This is the work surface of a potting machine, and the base of its moving bridge. Origin: front left corner, top face; mm. Positions marked * repeat mirrored about x = 575.

- Rests on a 1150 x 830 frame of 40 mm tube; M8 screws into 8 mm pads welded to its inside, at x 83, y 350 and 625*.
- Rail risers stand on it: M8 from below at x 61, y 260, 430, 580, 720; 6 mm dowels at y 300 and 780*.
- 15 mm belts pass through at x 103, y 538 to 560 and 775 to 777*.
- Shaft hangers below: M6 at x 82, y 745 and 775*.
- Motor hanger below: M6 at x 354, y 724 and 772, under the trays.
- Cables: 20 mm hole at (75, 180)*; 16 x 58 window at (84, 704).
- Cover screws: M4 at x 45 and 105, y 114*.
- Kerbs 6 mm high, bedded in sealant against the risers, keep resin out of the belt slots and the window: x 74 to 122, y 506 to 802*.
- Trays: 300 N at the middle.
- Hands and resin touch it. 120 a year.

The moving bridge is located from this plate, and trays slide on it, so it is one flat piece of 6061-T6, 10 mm thick. Supported on four edges about 750 mm apart, it sags 0.015 × 300 × 0.75² / 6550 = 0.4 mm under the trays. At 5 mm it would sag eight times as much. It weighs 26 kg.

The outline, belt slots and cable window are laser-cut. Screw and dowel holes are made in a jig, because the dowels set the two rails parallel.

- Belt slots are 20 mm wide, which leaves 2.5 mm beside each belt.
- Dowel holes are blind, 7 mm deep to the drill's shoulder, so resin cannot run through them.
- The two motor hanger screws lie under the trays, so they are countersunk. The other screws from above stand at the sides.
- Corners are rounded to 2 mm and the outside edges chamfered 0.5 mm, for hands.

CAD program (CadQuery, mm):

```python
"""Table."""

import cadquery as cq

BOTH = (-1, 1)
CLEAR = {3: 3.4, 4: 4.5, 5: 5.5, 6: 6.6, 8: 9}
COUNTERSINK = 13.5
MAIN = 1150
DEPTH = 830
MIDDLE = MAIN / 2
TABLE_T = 10
TABLE_CHAMFER = 0.5
PULLEY_D = 30.7
HOUSING_X = 75
RISER_U = -14
RISER_SCREWS = (260, 430, 580, 720)
RISER_DOWELS = (300, 780)
BELT_U = 28
IDLER_Y = (280, 760)
SHAFT_Y = IDLER_Y[1]
HANGER_U = 7
HANGER_T = 12
HANGER_HOLES = 15
MOTOR_HANGER_HOLES = (-36, 12)
Y_MOTOR_X = 360
TABLE_SCREW_U = 8
TABLE_SCREW_Y = (350, 625)
WIRE_HOLE_Y = 180
WIRE_HOLE_D = 20
DUCT_Y = 704
TABLE_WINDOW = (16, 58, 4)
TABLE_WINDOW_U = 9
NOSE_SCREW, DOWEL_IN = (30, 114), 6  # u and y; how deep a dowel stands in the table


def drilled(spots, d, depth):
    """Blind holes that end in the drill's point."""
    drill = (
        cq.Workplane("XZ")
        .polyline([(0, 0), (d / 2, 0), (d / 2, -depth), (0, -depth - 0.3 * d)])
        .close()
        .revolve(360, (0, 0, 0), (0, 1, 0))
        .val()
    )
    return cq.Workplane("XY").pushPoints(spots).eachpoint(lambda loc: drill.moved(loc))


def slab(w, h, r, spots):
    """A rectangle with rounded corners, through the table's thickness, at each place."""
    return (
        cq.Workplane("XY", origin=(0, 0, -TABLE_T))
        .pushPoints(spots)
        .rect(w, h)
        .extrude(TABLE_T)
        .edges("|Z")
        .fillet(r)
    )


def across(side, u):
    """The x of a place that lies u toward the table's middle from x 75 (side 1) or from its mirror, x 1075 (side -1)."""
    return MIDDLE + side * (HOUSING_X + u - MIDDLE)


def both_sides(u, ys):
    """Places at u and each y, on both sides of the table."""
    return [(across(side, u), y) for side in BOTH for y in ys]


table = (
    cq.Workplane("XY", origin=(0, 0, -TABLE_T))
    .box(MAIN, DEPTH, TABLE_T, centered=False)
    .edges("|Z")
    .fillet(2)
    .faces("<Z or >Z")
    .edges()
    .chamfer(TABLE_CHAMFER)
)

table = (
    table.cut(slab(20, 100, 4, both_sides(BELT_U, [570])))
    .cut(slab(20, 24, 4, both_sides(BELT_U, [SHAFT_Y + PULLEY_D / 2])))
    .cut(drilled(both_sides(RISER_U, RISER_DOWELS), 6, DOWEL_IN + 1))
    .cut(slab(*TABLE_WINDOW, [(across(1, TABLE_WINDOW_U), DUCT_Y)]))
)

result = (
    table.faces(">Z")
    .workplane(origin=(0, 0, 0))
    .pushPoints(both_sides(RISER_U, RISER_SCREWS) + both_sides(TABLE_SCREW_U, TABLE_SCREW_Y))
    .hole(CLEAR[8])
    .pushPoints(both_sides(HANGER_U, [SHAFT_Y + s * HANGER_HOLES for s in BOTH]))
    .hole(CLEAR[6])
    .pushPoints(both_sides(0, [WIRE_HOLE_Y]))
    .hole(WIRE_HOLE_D)
    .pushPoints([spot for s in BOTH for spot in both_sides(s * NOSE_SCREW[0], [NOSE_SCREW[1]])])
    .hole(CLEAR[4])
    .pushPoints([(Y_MOTOR_X - HANGER_T / 2, SHAFT_Y + y) for y in MOTOR_HANGER_HOLES])
    .cskHole(CLEAR[6], COUNTERSINK, 90)
)
```
